A plain axle end needs a seat for its bearing, a shoulder and a running surface for a seal; this sleeve provides them and turns with the axle. Distances count from the axle's end face, inward. The axle is 100.66 mm in diameter there, and the wheel's hub ends at 98 mm. As it is pressed on, the sleeve must push the hub to exactly that place. The bearing has a 110 mm bore, is 30 mm wide and reaches from 23 mm inward to 7 mm beyond the end face. The seal's lip runs on 120 mm diameter at about 46 mm. A disc outside clamps the bearing's inner ring, with three M10 screws into the axle on a 48 mm circle. The load is 76 kN, turning. 480 are made a year.

The sleeve doubles as a gauge. An inner lip, 6 mm thick, lands on the axle's end face when the other end stands 98 mm inward, so the press stops with hub and bearing both in place. The lip's 72 mm opening lets the three screws through.

Outside there are two diameters. The 120 mm part carries the seal and ends in a 5 mm shoulder for the bearing. The 110 mm seat is 29 mm long, 1 mm shorter than the bearing, so that the end disc clamps the ring and not the sleeve.

The bore is 100.6 mm, a press of 0.06 on the axle. Only 4.7 mm of wall lies under the bearing, and it swells as it goes on, so the bearing needs extra internal clearance. I turn it from C45 tube and grind bore, seat and seal track.

The model, in CadQuery:

```python
"""Journal sleeve. z runs outward along the axle from the back of the wheel, which lies 184 mm inward from the axle's end face."""

import math
import cadquery as cq

GAUGE = 1435
SIDE_PLAY = 11
FLANGE_T = 20
WHEEL_X = (GAUGE - SIDE_PLAY) / 2 - FLANGE_T  # back of the wheel
BEARING_FIT = 0.01
WEB_X = 868
JOURNAL_BORE = 100.6
LIP_R = 36
LIP_T = 6
HUB_TO = 86
AXLE_BEARING = (110, 150, 30)
AXLE_SEAL = (120, 140, 12)
BEARING_X = WEB_X - AXLE_BEARING[2] / 2
JOURNAL_END = WEB_X + AXLE_BEARING[2] / 2 - 1  # short of the ring, so that the end disc clamps it
AXLE_HALF = JOURNAL_END - LIP_T


def journal(bearing):
    return (bearing[0] + BEARING_FIT) / 2


JOURNAL_SECTION = [(JOURNAL_BORE / 2, HUB_TO, 1.5), (AXLE_SEAL[0] / 2, HUB_TO, 1), (AXLE_SEAL[0] / 2, BEARING_X - WHEEL_X, 1.5), (journal(AXLE_BEARING), BEARING_X - WHEEL_X),
                   (journal(AXLE_BEARING), JOURNAL_END - WHEEL_X, 1), (LIP_R, JOURNAL_END - WHEEL_X, 0.5), (LIP_R, AXLE_HALF - WHEEL_X), (JOURNAL_BORE / 2, AXLE_HALF - WHEEL_X)]


def chamfered(section):
    """The corners of a half section, with its chamfers worked in."""
    points = []
    for before, here, after in zip([section[-1], *section], section, [*section[1:], section[0]]):
        for other in (before, after) if len(here) > 2 else (None,):
            share = here[2] / math.dist(here[:2], other[:2]) if other else 0
            points.append(tuple(here[i] + share * ((other or here)[i] - here[i]) for i in (0, 1)))
    return points


result = (
    cq.Workplane("XZ")
    .polyline(chamfered(JOURNAL_SECTION))
    .close()
    .revolve(360, (0, 0, 0), (0, 1, 0))
)
```
